- Closes three hand holes, each 127 mm across, in a hull's raised coaming.
- Datum: centre of the coaming's top, which measures 560 × 220 mm with 40 mm corners and a 14 mm edge radius.
- Threads in the coaming: eight M5, at 85 and 254 mm fore and aft of centre, 84 mm to each side.
- A foam gasket, 530 × 190 mm outside and 488 × 148 mm inside, works at 2 mm thick.
- The room below needs one M16 membrane vent.
- Some hatches carry a deck support: 500 N on a line 190 mm long, across the hatch, 200 mm from centre.
- Capsized, it lies under 0.7 m of water.
- Sun and salt water outside; 24 a year.

A flat plate is enough, because the coaming already gives a flat seat. It is routed from 5 mm ASA sheet, which stands the sun. A laser would melt the edges and give off hydrogen cyanide.

Under 0.7 m of water, 7 kPa acts across the 148 mm between the gasket's long sides. The stress is 0.75 × 0.007 × (148/5)² = 4.6 MPa. The middle sinks about 1.7 mm. If the foam gives as well, the plate comes to rest on the coaming between the hand holes.

The outline is 552 × 212 mm, 4 mm inside the coaming all round, so nothing stands out past the coaming's sides. Eight 5.5 mm holes put the screws through the gasket's land, no more than 170 mm apart. The deck support is longer than the gap between the gasket's sides, so its ends load the coaming rather than the middle of the plate. A 16.5 mm hole at the centre takes the vent.

CAD program (OpenSCAD, mm):

```openscad
// Hatch. z = 0 is its underside, 2 mm above the coaming's top, on the gasket.

$fn = 96;
eps = 0.01;

HATCH_L = 560;
HATCH_W = 220;
HATCH_R = 40;
HATCH_T = 5;
SMALL_GLAND_D = 16;
BREATHER_HOLE = SMALL_GLAND_D + 0.5;
HATCH_INSET = 4;
SCREW_HOLE = 5.5;

SIDES = [-1, 1];  // port, starboard

HATCH_SCREWS = [
    for (u = [-1, -1/3, 1/3, 1], v = SIDES)
        [u * (HATCH_L / 2 - 26), v * (HATCH_W / 2 - 26)]
];

module rounded_outline(length, width, r) {
    offset(r = r)
        square([length - 2 * r, width - 2 * r], center = true);
}

module bore(d) {
    translate([0, 0, -eps])
        cylinder(d = d, h = HATCH_T + 2 * eps);
}

difference() {
    linear_extrude(height = HATCH_T)
        rounded_outline(
            HATCH_L - 2 * HATCH_INSET,
            HATCH_W - 2 * HATCH_INSET,
            HATCH_R - HATCH_INSET
        );

    for (p = HATCH_SCREWS)
        translate(p)
            bore(SCREW_HOLE);

    bore(BREATHER_HOLE);
}
```
